To take back the cord of a car-charging post without power, a weight hangs on a pulley in a loop of rope, so that the rope pulls with half its weight: clearly more than the 11.8 N of hanging cord, and never above 50 N. Two such weights share one mast, 8,000 a year in outdoor air, each in its own half and each with 1,300 mm of travel in a clear height of 1,604 mm; above that the mast's cap is hollow for another 25 mm, with room for the pulley but not for the weight. Measured from the mast's axis, the side wall is an arc of 57 mm radius centred 12 mm out, the front wall's screw ribs are 32.5 mm and the back wall 40 mm away, and two guide ribs 3 mm thick stand 43 mm out, their tips 19 mm from the middle plane; the pulley, 43 mm across and 10 mm wide, turns between these ribs on a 6 mm pin 32 mm long. In transit an M6 screw through the front wall, 25 mm from the axis and 230 mm above the resting weight's foot, pins each weight.

A mass of 5.3 kg gives 5.3 × 9.81 / 2 = 26 N at the rope, more than twice the cord's weight and about half the limit. The travel leaves 304 mm for the weight's length. In iron it needs 295 mm; concrete, at a third of the density, would need about 885 mm.

The section reaches from 16 mm off the axis to 1.5 mm from the side wall. Grooves front and back run on the guide ribs with 1.5 mm of play, enough for a raw casting, and keep the weight from turning.

A slot 11 mm wide and 35 mm deep in the top takes the pulley, so that most of it costs no height; the 9.5 mm that stand out rise into the cap's hollow. The ends of its pin lie 3 mm from the guide ribs' tips, so it can't work its way out.

Sand casting suits a plain block; only the slot and the cross holes are machined. Paint keeps off rust.

The model, in FreeCAD:

```python
"""Counterweight."""

from math import radians, sqrt, tan

import FreeCAD as App
import Part
from FreeCAD import Vector

SIDES = (1, -1)
DRAFT = 1
MAST_SCREW_X = 25
MAST_HALF_W = 72
MAST_R = 60
MAST_WALL = 3
WEIGHT_X, RIB_T, RIB_TIP = 43, 3, 19  # guide ribs
WEIGHT_IN, WEIGHT_HALF, WEIGHT_L, WEIGHT_PLAY, WEIGHT_PIN = 16, 28, 295, 1.5, 12
PULLEY_RIM = 21.5
PULLEY_W = 10
PIN_D = 6
PULLEY_SLOT = (PULLEY_W + 1, WEIGHT_PIN + PULLEY_RIM + 1.5)
WEIGHT_PIN_PRESS = 0.015
SHIPPING_X, SHIPPING_UP, SHIPPING_HOLE = MAST_SCREW_X, 230, 8  # an M6 screw pins each weight in transit


def lean(length, angle=DRAFT):
    return length * tan(radians(angle))


def outline(points):
    return Part.Face(Part.makePolygon([*points, points[0]]))


def hole(x, z, d):
    """A cutter from front to back."""
    return Part.makeCylinder(d / 2, 2 * WEIGHT_HALF, Vector(x, -WEIGHT_HALF, z), Vector(0, 1, 0))


def rib_grooves(z0, z1):
    half, floor = RIB_T / 2 + WEIGHT_PLAY, RIB_TIP - WEIGHT_PLAY
    x = WEIGHT_X
    grooves = []
    for s in SIDES:
        groove = outline([
            Vector(x - half, s * floor, z0),
            Vector(x + half, s * floor, z0),
            Vector(x + half + 1, s * 30, z0),
            Vector(x - half - 1, s * 30, z0),
        ]).extrude(Vector(0, 0, z1 - z0))
        upright = [e for e in groove.Edges if e.BoundBox.ZLength > 1]
        grooves.append(groove.makeFillet(2, upright))
    return grooves


def weight_casting():
    """Parted at y = 0, with draft to both sides."""
    fall = lean(30)
    r, centre = MAST_R - MAST_WALL - WEIGHT_PLAY, MAST_HALF_W - MAST_R
    a = centre + sqrt(r * r - WEIGHT_HALF * WEIGHT_HALF)
    inner = WEIGHT_IN + WEIGHT_HALF / 30
    front, back = Vector(a, -WEIGHT_HALF, 0), Vector(a, WEIGHT_HALF, 0)
    arc = Part.Arc(front, Vector(centre + r, 0, 0), back).toShape()
    sides = Part.makePolygon([
        back,
        Vector(inner, WEIGHT_HALF, 0),
        Vector(WEIGHT_IN, 0, 0),
        Vector(inner, -WEIGHT_HALF, 0),
        front,
    ])
    section = Part.Face(Part.Wire([arc, *sides.Edges]))
    casting = section.extrude(Vector(0, 0, WEIGHT_L))
    corners = [e for e in casting.Edges if e.BoundBox.ZLength > 1 and abs(e.CenterOfMass.y) > 1]
    casting = casting.makeFillet(3, corners)

    drafted = outline([
        Vector(0, -30, fall),
        Vector(0, 0, 0),
        Vector(0, 30, fall),
        Vector(0, 30, WEIGHT_L - fall),
        Vector(0, 0, WEIGHT_L),
        Vector(0, -30, WEIGHT_L - fall),
    ]).extrude(Vector(80, 0, 0))
    return casting.common(drafted).cut(rib_grooves(0, WEIGHT_L))


wide, deep = PULLEY_SLOT
weight = weight_casting()
weight = weight.cut(Part.makeBox(80, wide, deep, Vector(0, -wide / 2, WEIGHT_L - deep)))
weight = weight.cut(hole(WEIGHT_X, WEIGHT_L - WEIGHT_PIN, PIN_D - WEIGHT_PIN_PRESS))
weight = weight.cut(hole(SHIPPING_X, SHIPPING_UP, SHIPPING_HOLE))

result = weight.removeSplitter()
Part.show(result)
```
